Each suction pad of a glass lifter hangs from a square tube by one removable pin. You design the bracket between pad and pin, 1,600 a year.

Datum is the pad's flat back. The 11.9 mm pin lies across the tube, its axis 42 mm up. The tube is 60 mm wide, its corners are rounded to 8 mm, and its underside is 12 mm up. Four M8 screws hold the bracket to the pad, 60 mm apart along the tube and 90 mm across it. The pad rocks 4° each way. For half the brackets the tube is only 50 mm square, with a 60 mm sleeve round the pin, and a 16 mm rubber buffer is stuck on, 32 mm along the tube.

In the worst case the pad drags with 1.96 kN in any direction parallel to the glass. That includes along the pin, where the tube pushes on one side only. Outdoor use.

A U-shaped bracket with two ears needs no welding: it is laser-cut from one plate and bent twice. The ears stand 61 mm apart, which leaves the tube 1 mm.

The push along the pin sets the thickness, since one ear takes all of it. Taken at pin height, it bends the ear's root with 1.96 kN × 38 mm = 74 Nm. A 30 x 8 mm section then sees 233 MPa, within the 355 MPa of S355. In 6 mm plate it would be about 425 MPa, and the ear would stay bent.

The foot is 96 mm long and 8 mm thick, with 4 mm of air under the wider tube. At 4° its end rises 3.4 mm, so the pad can rock freely. Four lobes carry the screws outside the ears, with round reliefs where the bends begin. The inside bend radius is 12 mm, and the bends run across the plate's grain to avoid cracks. Pin holes are 12.4 mm. The bracket is tumbled and zinc-plated.

CAD program (build123d, mm):

```python
"""Pad bracket."""

from build123d import *

ARM_Z = 66
TUBE = 60
BACKING_T = 12
BACKING_Z = 12
BACKING_TOP = BACKING_Z + BACKING_T
PAD_SCREW_PITCH = (60, 90)
PAD_SCREWS = [(sx * PAD_SCREW_PITCH[0] / 2, sy * PAD_SCREW_PITCH[1] / 2) for sx in (-1, 1) for sy in (-1, 1)]
CLEVIS_T, CLEVIS_BEND_R, CLEVIS_GAP = 8, 12, TUBE + 1  # one ear takes a pad's whole shear
CLEVIS_EAR_W, CLEVIS_RELIEF, CLEVIS_PIN_HOLE = 30, 5, 12.4
CLEVIS_LENGTH, CLEVIS_WIDTH, CLEVIS_LOBE_X, CLEVIS_SHOULDER, CLEVIS_LOBE_R = 96, 116, 40, 28, 10
CLEVIS_PIN_Z = ARM_Z - BACKING_TOP
CLEARANCE = {3: 3.4, 4: 4.5, 5: 5.5, 6: 6.6, 8: 9}  # ISO 273 medium


def clevis_foot():
    """The flat part of the pad bracket: four lobes, notched where the ears rise."""
    notch, bend = CLEVIS_EAR_W / 2 + CLEVIS_RELIEF, CLEVIS_GAP / 2 - CLEVIS_BEND_R
    with BuildSketch() as foot:
        half = [(CLEVIS_LENGTH / 2, CLEVIS_SHOULDER), (CLEVIS_LOBE_X, CLEVIS_WIDTH / 2), (notch, CLEVIS_WIDTH / 2), (notch, bend)]
        half += [(-x, y) for x, y in reversed(half)]
        Polygon(*half, *[(-x, -y) for x, y in half], align=None)
        fillet([v for v in foot.vertices() if abs(v.Y) > bend + 1], CLEVIS_LOBE_R)
        with GridLocations(CLEVIS_EAR_W + CLEVIS_RELIEF, 2 * bend, 2, 2):
            Circle(CLEVIS_RELIEF / 2, mode=Mode.SUBTRACT)
        with Locations(*PAD_SCREWS):
            Circle(CLEARANCE[8] / 2, mode=Mode.SUBTRACT)
    return foot.sketch


outside = CLEVIS_GAP / 2 + CLEVIS_T
with BuildPart() as bracket:
    with BuildSketch(Plane.YZ):
        with Locations((0, CLEVIS_PIN_Z)):
            RectangleRounded(2 * outside, 2 * CLEVIS_PIN_Z, CLEVIS_BEND_R + CLEVIS_T)
        with Locations((0, CLEVIS_PIN_Z + CLEVIS_T)):
            RectangleRounded(CLEVIS_GAP, 2 * CLEVIS_PIN_Z, CLEVIS_BEND_R, mode=Mode.SUBTRACT)
    extrude(amount=CLEVIS_EAR_W / 2, both=True)
    with BuildSketch(Plane.XZ):
        SlotCenterPoint((0, 0), (0, CLEVIS_PIN_Z), CLEVIS_EAR_W)
        with Locations((0, CLEVIS_PIN_Z)):
            Circle(CLEVIS_PIN_HOLE / 2, mode=Mode.SUBTRACT)
    extrude(amount=outside + 1, both=True, mode=Mode.INTERSECT)
    extrude(clevis_foot(), CLEVIS_T)

result = bracket.part
```
